A robot's tool shaft slides up and down through its arm. Something on the shaft must end the upward travel if the drive overruns.

From the tip of the shaft, upward:
- 0 to 30 must stay free, for the customer's gripper.
- With the shaft at the top of its working stroke, a urethane ring, Ø42 with a 26 mm hole, waits at 47. It should be met after 5 mm of overrun.

The shaft is Ø25 h7 and hollow, with a wall of 3.5 mm. Four straight ball grooves run along it, at 45°, 135°, 225° and 315°. Shallow holes may be drilled between them.

The drive can push with 870 N. The part must not creep along the shaft after repeated hits, must come off for service, and has nothing sticking out that could catch a hose. It is in plain view and gets touched. One per robot: 400 a year.

The heights settle the length: the ring is met at 47 − 5 = 42 mm from the tip, and the part may start at 30, so it is 12 mm high. An outside of 39.5 mm lands on the 42 mm urethane ring without overhanging it.

It is turned from stainless 303, which machines freely and stays clean where hands touch it. The bore is 25, with chamfers at both ends so that it slides on.

A plain clamp could creep under repeated hits. Instead, two M4 threads at half height take set screws whose 2.5 mm points stand in shallow holes of the shaft. At 870 N the points carry 870 / (2 × 4.9) = 89 MPa in shear. The threads are at 0 and 90°, between the ball grooves. The wall is 7.25 mm, so screws 8 mm long, with 2 mm of that in the shaft, end 1.25 mm below the surface.

The model, in CadQuery:

```python
"""Lower collar. z runs up from its lower face, which stands 30 above the shaft's tip."""

import cadquery as cq

LEAD_IN = 0.5

QUILL_D = 25
COLLAR_D, COLLAR_HEIGHT, COLLAR_SET_SCREWS = 39.5, 12, (0, 90)

ring = (
    cq.Workplane("XY")
    .circle(COLLAR_D / 2)
    .circle(QUILL_D / 2)
    .extrude(COLLAR_HEIGHT)
)
ring = ring.edges("%CIRCLE").edges(cq.selectors.RadiusNthSelector(0)).chamfer(LEAD_IN)
ring = ring.edges("%CIRCLE").edges(cq.selectors.RadiusNthSelector(-1)).chamfer(0.5)

set_screw = cq.Workplane("YZ", origin=(0, 0, COLLAR_HEIGHT / 2)).circle(4 / 2).extrude(COLLAR_D / 2)
for angle in COLLAR_SET_SCREWS:
    ring = ring.cut(set_screw.rotate((0, 0, 0), (0, 0, 1), angle))

result = ring
```
